The slide of a lathe steady rest carries one work roller and drives two crossing arms. Datum: stroke axis at mid-height, x forward, jaws open.

- Guides: covers 42 apart, side walls 167 apart, one of them a gib set by screws. The slide moves from −5 to +52.8 mm.
- Roller 37 x 19 at x 35 on an upright axle, 18 in the upper lug and 14.5 in the lower, with a 22 mm cap at each end; load 3.1 kN. The axle needs locking and grease at z −14.
- Arm shanks 47.94 x 19.94, at +37° in the upper half and −37° in the lower, each centred 53 mm behind a parallel line through the roller axis. Net push 8 kN each.
- A rod pushes with 9.8 kN at x −137.8. Its head is 15.9 x 8 on a 9.5 neck and must float sideways.
- Grease arrives at both flanks at x −94, z ±11, fixed in the housing, for both arms.
- Front wipers: M4 pairs 39 apart, centred at y ±51, z ∓8.3.
- 200 a year.

Nearly every face here slides or is slid on, so I take 16MnCr5, mill it, case harden it and grind it. At 41.94 x 166.985 mm it has 0.06 mm of play between the covers and 0.015 mm sideways.

Two 48 mm slots, one from above and one from below, stop 1 mm short of the middle plane. Where they cross, a 2 mm web remains. That is the price of full 20 mm shanks in this height.

The fork is 19.4 mm wide, with the spare 0.4 on the side of the axle's 18 mm end, so the roller clamps solid against the other lug. An M5 hole through the nose reaches the axle at z −14, for both the lock screw and grease.

At the rear a T-slot, open above and below, takes the rod's head; its 11 mm neck lets the rod float 0.75 mm each way. A long groove in each flank stays over the grease outlet through the whole stroke, and cross drillings lead on to the arm slots.

CAD program (build123d, mm):

```python
"""Slide."""

from math import cos, radians, sin, tan
from build123d import *

def polar(length, angle, start=(0, 0)):
    return start[0] + length * cos(radians(angle)), start[1] + length * sin(radians(angle))


def meet(first, second):
    """Where two lines cross; a line is (direction of its normal, distance from the origin)."""
    (a, p), (b, q) = first, second
    a, b = radians(a), radians(b)
    return (p * sin(b) - q * sin(a)) / sin(b - a), (q * cos(a) - p * cos(b)) / sin(b - a)


def both_sides(half):
    return half + [(x, -y, r) for x, y, r in reversed(half)]


M4 = (4, 0.7, 3.3)
M5 = (5, 0.8, 4.2)
RUN_OUT = 3  # pitches of drilled hole under a blind thread
ROLLER_W = 19
CENTRE_X = 35  # centre roller
SLOT_ANGLE = 37
PLAY = 0.06  # between the covers, and in the arm slots, where the grip takes it up
SIDE_PLAY = 0.015  # of the slide, as set by the gib
LEAD_IN = 0.5
RAIL_T = 42
GUIDE_Y = 83.5
LUBE_Z = 11
WAY_D = 3  # of the oil and grease ways
SLIDE_T = RAIL_T - PLAY
SLIDE_Y = GUIDE_Y - SIDE_PLAY / 2
SLIDE_FRONT = 14
SLIDE_REAR = -154
NOSE_R, RELIEF_X, RELIEF_Y = 15, 12.5, 28
SLOT_IN, SLOT_W = 29, 48  # from the line through the rollers
SLOT_MID = SLOT_IN + SLOT_W / 2
SLOT_FLOOR = 1  # from the middle plane
ROOT_R = 0.8  # in the hardened arm slots
TEE_NECK_W, TEE_LIP, TEE_W, TEE_L, TEE_R = 11, 8, 25, 8.2, 3.5
OIL_START_X, OIL_W, OIL_DEPTH, OIL_RUN_OUT_R = -145.5, 3, 1, 20
FEED_X, FEED_D, FEED_DEPTH = -76, 8, 75  # from that groove to one slot's loaded wall, and by a riser to the other slot's floor
RISER_AT = meet((0, FEED_X), (SLOT_ANGLE + 90, SLOT_MID - CENTRE_X * sin(radians(SLOT_ANGLE))))
LOCK_Z = -14
SLIDE_OUTLINE = both_sides([(CENTRE_X, NOSE_R, 0), (RELIEF_X, NOSE_R, 0), (RELIEF_X, RELIEF_Y, 0), (SLIDE_FRONT, RELIEF_Y, 0), (SLIDE_FRONT, SLIDE_Y, 0), (SLIDE_REAR, SLIDE_Y, 0)])
WIPER_Y = 51
WIPER_PITCH = 39
WIPER_SCREW_H = 9.3
BUTTON_THREAD = 8
FORK_GAP, FORK_LEAD = 0.4, 0.8  # room on the side of the axle's head, and the cheeks' lead-in
FORK_W = ROLLER_W + FORK_GAP
AXLE_FOOT_D = 14.5
AXLE_HEAD_D = 18
CAP_CBORE, CAP_SINK, CAP_CHAMFER = 23, 3.5, 0.7
SHANK_Z = SLOT_FLOOR + PLAY / 2
HEAD_R = 20


def outline(points, plane=Plane.XY):
    """A sketch through corners (x, y, radius)."""
    with BuildSketch(plane, mode=Mode.PRIVATE) as sketch:
        with BuildLine():
            Polyline([p[:2] for p in points], close=True)
        make_face()
        for x, y, r in points:
            if r:
                fillet(sketch.vertices().sort_by_distance((x, y, 0))[0], r)
    return sketch.sketch


def wall(line, out=0):
    """The upright plane on a line: Z outward, Y up, X anticlockwise round the origin."""
    angle, distance = line
    return Plane(polar(distance + out, angle), x_dir=(*polar(1, angle + 90), 0), z_dir=(*polar(1, angle), 0))


def blind_hole(d, depth, point=118):
    Cylinder(d / 2, depth, align=DOWN, mode=Mode.SUBTRACT)
    if point:
        with Locations((0, 0, -depth)):
            Cone(0, d / 2, d / 2 / tan(radians(point / 2)), align=DOWN, mode=Mode.SUBTRACT)


def tapped_hole(thread, depth, point=118):
    d, pitch, core = thread
    blind_hole(d, depth, None)
    blind_hole(core, depth + RUN_OUT * pitch, point)


DOWN = (Align.CENTER, Align.CENTER, Align.MAX)
THROUGH = 600
WIPER_HOLES = [Plane((SLIDE_FRONT, s * (WIPER_Y + k * WIPER_PITCH / 2), s * (SHANK_Z - WIPER_SCREW_H)), z_dir=(1, 0, 0)) for s in (1, -1) for k in (1, -1)]
FEED_HOLES = [Plane((FEED_X, s * SLIDE_Y, s * LUBE_Z), z_dir=(0, s, 0)) for s in (1, -1)]
RISERS = [Plane((RISER_AT[0], s * RISER_AT[1], s * SLOT_FLOOR), z_dir=(0, 0, s)) for s in (1, -1)]


def axle_seat(x, head_side):
    """The axle's stepped bore, with a chamfered counterbore for a cap at each end."""
    for s, d in ((head_side, AXLE_HEAD_D), (-head_side, AXLE_FOOT_D)):
        with Locations(Plane((x, 0, s * SLIDE_T / 2), z_dir=(0, 0, s))):
            blind_hole(CAP_CBORE, CAP_SINK, None)
            Cone(CAP_CBORE / 2, CAP_CBORE / 2 + CAP_CHAMFER, CAP_CHAMFER, align=DOWN, mode=Mode.SUBTRACT)
            with Locations((0, 0, -CAP_SINK)):
                CounterSinkHole(d / 2, d / 2 + LEAD_IN, SLIDE_T / 2, 90)


def fork_lead_in(mouth):
    """Chamfers both cheeks where the roller enters; mouth touches the fork's tip, half-way between them."""
    flare = both_sides([(0, FORK_W / 2 + FORK_LEAD, 0), (-2 * FORK_LEAD, FORK_W / 2 - FORK_LEAD, 0)])
    extrude(outline(flare, Plane(mouth.origin, x_dir=mouth.z_dir, z_dir=-mouth.x_dir)), HEAD_R, both=True, mode=Mode.SUBTRACT)


with BuildPart() as slide:
    extrude(outline(SLIDE_OUTLINE), SLIDE_T / 2, both=True)
    with Locations((CENTRE_X, 0)):
        Cylinder(NOSE_R, SLIDE_T)
    with Locations((CENTRE_X, 0, FORK_GAP / 2)):
        Box(2 * (CENTRE_X - RELIEF_X), 2 * RELIEF_Y, FORK_W, mode=Mode.SUBTRACT)
    fork_lead_in(Plane(Pos(0, 0, FORK_GAP / 2) * wall((0, CENTRE_X + NOSE_R)).location))
    for s in (1, -1):
        # Arm slot
        with BuildSketch(Pos(CENTRE_X, 0) * wall((s * SLOT_ANGLE, 0)).location):
            with Locations((s * SLOT_MID, s * (SLOT_FLOOR + SLIDE_T / 2))):
                RectangleRounded(SLOT_W, SLIDE_T, ROOT_R)
        extrude(amount=THROUGH, both=True, mode=Mode.SUBTRACT)
        # Grease groove behind the rail's lubrication port
        with BuildSketch(Plane.XY.offset(s * LUBE_Z)):
            with Locations(((OIL_START_X + FEED_X) / 2, s * (SLIDE_Y - OIL_DEPTH + OIL_RUN_OUT_R))):
                SlotCenterToCenter(FEED_X - OIL_START_X, 2 * OIL_RUN_OUT_R)
        extrude(amount=OIL_W / 2, both=True, mode=Mode.SUBTRACT)
    with Locations(FEED_HOLES):
        blind_hole(FEED_D, FEED_DEPTH)
    with Locations(RISERS):
        blind_hole(WAY_D, SLOT_FLOOR + LUBE_Z)
    # T-slot in which the rod's head floats
    with BuildSketch():
        with Locations((SLIDE_REAR + TEE_LIP + TEE_L / 2, 0)):
            RectangleRounded(TEE_L, TEE_W, TEE_R)
        with Locations((SLIDE_REAR + TEE_LIP / 2, 0)):
            Rectangle(TEE_LIP, TEE_NECK_W)
    extrude(amount=SLIDE_T, both=True, mode=Mode.SUBTRACT)
    axle_seat(CENTRE_X, 1)
    with Locations(Plane((CENTRE_X + NOSE_R, 0, LOCK_Z), z_dir=(1, 0, 0))):
        Hole(M5[0] / 2, NOSE_R)
    with Locations(WIPER_HOLES):
        tapped_hole(M4, BUTTON_THREAD)

result = slide.part
```
